A sweeper's litter bin hangs and tips on two bolted pins per side. The bin's wall is only 2 mm aluminium, so the pins need a backing inside it. Datum is the lower pin, y rearward, z up.

Each pin has a 4 mm thick, 28 mm wide foot outside the wall, held by two M6 × 12 screws put in from outside, 18 mm above and below the pin's axis. The upper pin is at y 45.6, z 54.4. An actuator pushes on it with up to 1,180 N, 45 mm out from the wall. The push is nearly upright with the bin stowed, and swings to level, seen from the bin, as the bin turns 100° against its arms. There must be no loose nuts to hold inside the bin.

A cable duct inside the bin has its front at y 60, from z 42 upward. Litter, water and grit lie against the backing. Left and right should use the same piece: 400 a year.

The actuator's push tries to lever the upper pin's foot off the wall: 1,180 N × 45 mm = 53 N m. With the push upright, over screws 36 mm apart, that is about 1,500 N on one thread. With the push level, the foot tips about its long edge, 14 mm from both screws: 53 N m / 14 mm = 3,800 N, or about 1,900 N on each thread. The 2 mm aluminium wall would offer only two turns of M6, so the threads go into a 6 mm S235 plate behind it. With the 4 mm foot and the wall, this uses up the 12 mm screw exactly, and no tip stands into the litter.

One plate takes all four screws, so both pins share it and the wall between them is stiffened. It measures 88 × 122 mm and ends at y 57.6, 2.4 mm short of the duct. Its corners are rounded by 12 to 40 mm.

The plate is laser-cut, and its four M6 threads are made in a jig. They go right through, so it fits either side of the bin. It is tumbled, then zinc-plated against wet litter.

The model, in FreeCAD:

```python
"""Bin doubler. y and z count from the floor under the machine's rear axle; the lower pin, the brief's datum, is at TIP_PIVOT."""

import FreeCAD as App
import Part
from FreeCAD import Vector
from math import cos, radians, sin, tan


def polar(centre, radius, angle):
    return centre[0] + radius * cos(radians(angle)), centre[1] + radius * sin(radians(angle))


def mirrored(*values):
    return [s * v for v in values for s in (1, -1)]


TIP_PIVOT = (160, 310)
TIP = 100
TIP_EYE = polar(TIP_PIVOT, 71, TIP / 2)
TRUNNION_SCREWS = 36
DOUBLER = 6


def outline(corners):
    """A polygon in the YZ plane; each corner (y, z, radius) is rounded."""
    points, arcs = [Vector(0, y, z) for y, z, r in corners], []
    for k, (y, z, r) in enumerate(corners):
        p = points[k]
        a, b = (points[k - 1] - p).normalize(), (points[(k + 1) % len(points)] - p).normalize()
        half = a.getAngle(b) / 2
        arcs.append((p + a * (r / tan(half)), p + (a + b).normalize() * (r / sin(half) - r), p + b * (r / tan(half))))
    edges = []
    for k, arc in enumerate(arcs):
        edges.append(Part.LineSegment(arcs[k - 1][2], arc[0]).toShape())
        edges.append(Part.Arc(*arc).toShape())
    return Part.Face(Part.Wire(edges))


def holes(points, diameter):
    return [Part.makeCylinder(diameter / 2, DOUBLER + 2, Vector(-1, y, z), Vector(1, 0, 0)) for y, z in points]


TRUNNION_HOLES = [(y, z + dz) for y, z in (TIP_PIVOT, TIP_EYE) for dz in mirrored(TRUNNION_SCREWS / 2)]

low, top = TRUNNION_HOLES[1], TRUNNION_HOLES[2]
part = outline([(low[0] - 30, low[1] - 20, 12), (top[0] + 12, low[1] - 20, 30), (top[0] + 12, top[1] + 12, 12), (low[0] - 30, top[1] + 12, 40)])
part = part.extrude(Vector(DOUBLER, 0, 0))
part = part.cut(holes(TRUNNION_HOLES, 6))

result = part
Part.show(result)
```
